At the end of each leg of a folding pipe gripper, two film tabs are glued face to face to make a foot. Please design the stiff skin for the tabs; it goes on both faces of each.

Radii are from the pipe's axis. The knee hinge line is at 4.10 mm, and the film must stay bare for 0.15 mm beyond it. The tab ends at 4.72 mm; a silicone pad, cast over the foot's outer faces and end, reaches on to the wall at 4.90 mm. The film is 1.61 mm wide.

The glue between the tabs is a gel and must not creep to the knee. The pad must not pull off. A foot takes about 18 mN along the pipe. 960 skins a year, each up to 0.15 mm thick.

Between bare film and tip there is room for a skin only 0.47 mm long, at the film's full width of 1.61 mm. Both the glue and the pad need something to stop or hold them in that length, and one feature serves both.

A slot of 1.0 × 0.2 mm runs across the middle of the skin. On the inside of the foot it takes up spare gel before it reaches the knee. On the outside, silicone flows into it and keys the pad. It leaves 0.14 mm of skin on each long side and 0.30 mm at its ends.

The strip beyond the slot gives 0.136 × 1.61 = 0.22 mm² of glue face, so 18 mN makes about 0.08 MPa if it is spread evenly. But it can come in at the knee, 0.55 mm from the strip's middle, and pry the tabs apart. That adds 0.018 × 0.55 / (1.61 × 0.136² / 6) = 2.0 MPa at the strip's edge, 2.1 MPa in all. A cyanoacrylate gel bears 5 MPa or more on such a laminate, so the strip holds. The skin is 0.1 mm phenolic laminate with 0.0125 mm of adhesive, laser cut as part of a larger sheet and parted from it on the film.

CAD program (CadQuery, mm):

```python
"""Tab skin.

x runs outward from the skin's edge nearest the knee, which lies 4.25 from the pipe's axis; z runs through its thickness.
The anchor is the gripper, and its roll is the actuator between its two centre plates.
"""

import math
import cadquery as cq

PIPE_BORE = 9.8
ANCHOR_SETS = {9: (5.5, 0.12), 9.2: (5.6, 0.15), 9.4: (5.7, 0.15), 9.6: (5.8, 0.18), 9.8: (6, 0.18), 10: (6, 0.18)}
PLATE_AF, SHELL_TIP = ANCHOR_SETS[PIPE_BORE]  # across a centre plate's flats, and of silicone beyond the tabs' ends
LEAN = 14  # of a link from the axis
PRESTRETCH = 0.05  # of an anchor roll as the pipe presses the feet in
ANCHOR_ROLL_L = 7
LEGS = 6
CARBON_T, ADHESIVE_T = 0.1, 0.0125
SKIN_T = CARBON_T + ADHESIVE_T
FILM_T = 0.025  # thin enough that the 18 hinges that bend take only an eighth of the roll's force
LAMINATE_T = 2 * SKIN_T + FILM_T
LINK_W = PLATE_AF * math.tan(math.pi / (2 * LEGS))  # a plate is twelve-sided, and every second side carries an arm
SETBACK = 0.15  # of the skins from each hinge line
BOND_T = 0.04  # the glue between two tabs
FOOT_T = 2 * LAMINATE_T + BOND_T
TAPE_T, INSULATOR_T = 0.05, 0.05  # bonding and insulating discs, which cover the whole plate
CONTACT_T = 0.2
SEALED_L = ANCHOR_ROLL_L + 2 * (CONTACT_T + INSULATOR_T)
ANCHOR_L = SEALED_L + PRESTRETCH + 2 * (TAPE_T + LAMINATE_T)
ROOT_R = PLATE_AF / 2 + SETBACK
RISE = (ANCHOR_L - FOOT_T) / 2  # of the film from plate to foot
KNEE_R = ROOT_R + RISE * math.tan(math.radians(LEAN))
TIP_R = PIPE_BORE / 2 - SHELL_TIP
TAB_L = TIP_R - KNEE_R - SETBACK
TRAP_W, TRAP_L = 0.2, 1  # a slot in each tab skin: inside it stops the glue short of the free knee, outside it keys the shell


skin = (
    cq.Workplane("XY")
    .center(TAB_L / 2, 0)
    .rect(TAB_L, LINK_W)
    .extrude(SKIN_T)
    .faces(">Z")
    .workplane()
    .slot2D(TRAP_L, TRAP_W, 90)
    .cutThruAll()
)

result = skin
```
